- Closes the inner end of a sheet-metal box at each end of a gantry beam, and holds the end frame of a folding bellows.
- The beam is a tube 200 wide and 250 high, with 16 mm corners. Heights count from its underside, widths from the box's middle. The beam's middle is 17 mm to the rear of that.
- Inside, the box is 316 wide and 353 high. It slides on from the beam's end, after the beam is welded and painted.
- Under the beam is a flat steel pad, its top level with the beam's underside.
- Three M5 screws from the bellows arrive at height 338, at 115 to the front, and at 5 and 125 to the rear.
- Load: the pull of the cloth. Spray and stone dust are outside.
- 240 a year.

A flat plate that sits astride the beam does both jobs. It has a notch for the beam that is open at the bottom, so it drops on from above and stands on the pad. A plate of the box's full 316 x 353 would have no air in the box, which must slide over it with paint on both. So the plate is 315 x 352, which gives 0.5 mm on each side and 1 mm at the top; a bead of sealant closes the gap.

The notch is 203 wide and 252 high, since a cold-formed tube of this size may come 1.6 mm too wide and 1.5 mm too high. A notch of 200.6 x 250 would then be 1 mm too narrow to drop on, and its top would hold the plate 1.5 mm off the pad. On a tube of nominal size the weld bridges 1.5 mm on each side and 2 mm on top. The notch's corners have a radius of 15 against the tube's 16, so they stay clear of the beam. Because the beam is off the box's middle, the front leg is 73 wide and the rear one 39. Above the notch 100 mm remain for the bellows' screws.

The cloth pulls lightly, so the 5 mm thickness comes from the threads: it gives an M5 about six turns without nuts inside the box. The plate is cut by laser from S235, and three holes are tapped.

The part in OpenSCAD (millimetres):

```openscad
// Bulkhead. Straddles the beam, closes a box and carries an X bellows.
//
// Drawn flat: x runs to the rear from the box's middle, y up from the beam's underside.

$fn = 96;

SHEET = 2;  // all covers
BEAM_LOW = 865;
BEAM = [200, 250, 8];
BEAM_Y = 962;
BOX_Y = [885, 1205];
BOX_TOP = 1220;
BULKHEAD_T = 5;
BOX_PLAY = 1;  // in the box's width and in its height, for paint
NOTCH_PLAY = [3, 2];  // over the tube's width and height, which may come 1.6 and 1.5 too large
WAY_TOP = 1195;
WAY_SCREW_Y = [930, 1050, 1170];
WAY_SCREW_Z = WAY_TOP + 8;

BOX_MID = (BOX_Y[0] + BOX_Y[1]) / 2;
BOX_HALF = (BOX_Y[1] - BOX_Y[0]) / 2 - SHEET;

module rounded_rectangle(width, height, r) {
    offset(r = r)
        square([width - 2 * r, height - 2 * r], center = true);
}

module wall() {
    width = 2 * BOX_HALF - BOX_PLAY;
    height = BOX_TOP - SHEET - BEAM_LOW - BOX_PLAY;

    linear_extrude(height = BULKHEAD_T, center = true)
        difference() {
            translate([-width / 2, 0])
                square([width, height]);

            translate([BEAM_Y + BEAM[0] / 2 - BOX_MID, 0])
                rounded_rectangle(BEAM[0] + NOTCH_PLAY[0], 2 * (BEAM[1] + NOTCH_PLAY[1]), 2 * BEAM[2] - 1);

            for (y = WAY_SCREW_Y)
                translate([y - BOX_MID, WAY_SCREW_Z - BEAM_LOW])
                    circle(d = 5);
        }
}

wall();
```
